- A small shelf on the inside of a robot's right wall, for a rear camera and a whip antenna.
- Datum: the foremost of four M5 threads in the wall, which lie at 0, 18, 36 and 54 mm toward the rear. The shelf's top must be 20.5 mm above them.
- Camera foot: 36 mm long, from -10 to +26 mm, and 32 to 53 mm from the wall. Its two M4 screws come from above at -2 and +18 mm, 38.4 mm from the wall.
- Antenna: an M8 stud, 8 mm long, at 46 mm and 14 mm from the wall; its base is 25 mm across.
- A hull cover begins at 67 mm.
- Somebody will grab it: allow 300 N at the edge.
- Open to rain.
- 300 a year.

Shelf and wall flange at a right angle are simply an angle section, so I saw a 74 mm length from 8 mm thick 6061 angle, trim its flange to 37 mm, which is no stock leg, and drill and tap it in a jig. There is nothing to bend or join.

The antenna sets the thickness. Its stud is 8 mm long, and an 8 mm shelf gives it thread over that whole length. The M4 screws of the camera get ample thread too.

The shelf reaches 60 mm from the wall, 7 mm past the camera's foot. It runs from -10 to +64 mm, which supports foot and antenna and stops 3 mm before the cover. The flange hangs 37 mm down, past the four screws.

A 300 N pull at the edge bends the shelf's root with 300 × 52 = 15.6 N m. Over 74 × 8 mm that is 20 MPa. The same pull pries on the screws with about 0.3 kN each, which M5 takes easily.

The model, in CadQuery:

```python
"""Rear deck."""

import cadquery as cq

AXLE_Z = 139.5
WALL_Y = 132
WALL_T = 6
RAIL_Y = 57
BRACKET_X = (250, 324)
DECK_T = 8
BRACKET_FOOT = 180
BRACKET_SCREWS_X = (260, 278, 296, 314)
BAND_FACE = 5.6
REAR_CAMERA, WHIP_AT, DECK_Z = (268, 68, 269), (306, 112), 217
FOOT_SCREWS = [(x, BAND_FACE + 14) for x in (-10, 10)]
CLEAR = {2: 2.4, 3: 3.4, 4: 4.5, 5: 5.5, 6: 6.6, 8: 9}


def angle_section(top, reach, t):
    """An angle on the inside of a side wall: Y inward from the wall, Z down from its top."""
    return [(0, 0), (reach, 0), (reach, -t), (t, -t), (t, BRACKET_FOOT - top), (0, BRACKET_FOOT - top)]


def angle_bracket(top, reach, t):
    return (
        cq.Workplane("YZ", origin=(BRACKET_X[0], 0, 0))
        .polyline(angle_section(top, reach, t))
        .close()
        .extrude(BRACKET_X[1] - BRACKET_X[0])
        .copyWorkplane(cq.Workplane("XZ"))
        .pushPoints([(x, AXLE_Z + RAIL_Y - top) for x in BRACKET_SCREWS_X])
        .circle(CLEAR[5] / 2)
        .cutBlind(-t)
    )


BAY_Y = WALL_Y - WALL_T
DECK_REACH = 60


def make_rear_deck():
    """Carries the rear camera and the whip antenna. Drawn half a turn about Z from how it sits on the right wall:
    X runs toward the robot's front, and the foremost thread is at x = 314, z = -20.5; y = 0 is the wall's face, z = 0 the shelf's top."""
    turned = lambda x, y: (sum(BRACKET_X) - x, BAY_Y - y)
    return (
        angle_bracket(DECK_Z, DECK_REACH, DECK_T)
        .copyWorkplane(cq.Workplane("XY"))
        .pushPoints([turned(*WHIP_AT)])
        .circle(8 / 2)
        .cutBlind(-DECK_T)
        .copyWorkplane(cq.Workplane("XY"))
        .pushPoints([turned(REAR_CAMERA[0] + x, REAR_CAMERA[1] + y) for x, y in FOOT_SCREWS])
        .circle(4 / 2)
        .cutBlind(-DECK_T)
    )


result = make_rear_deck()
```
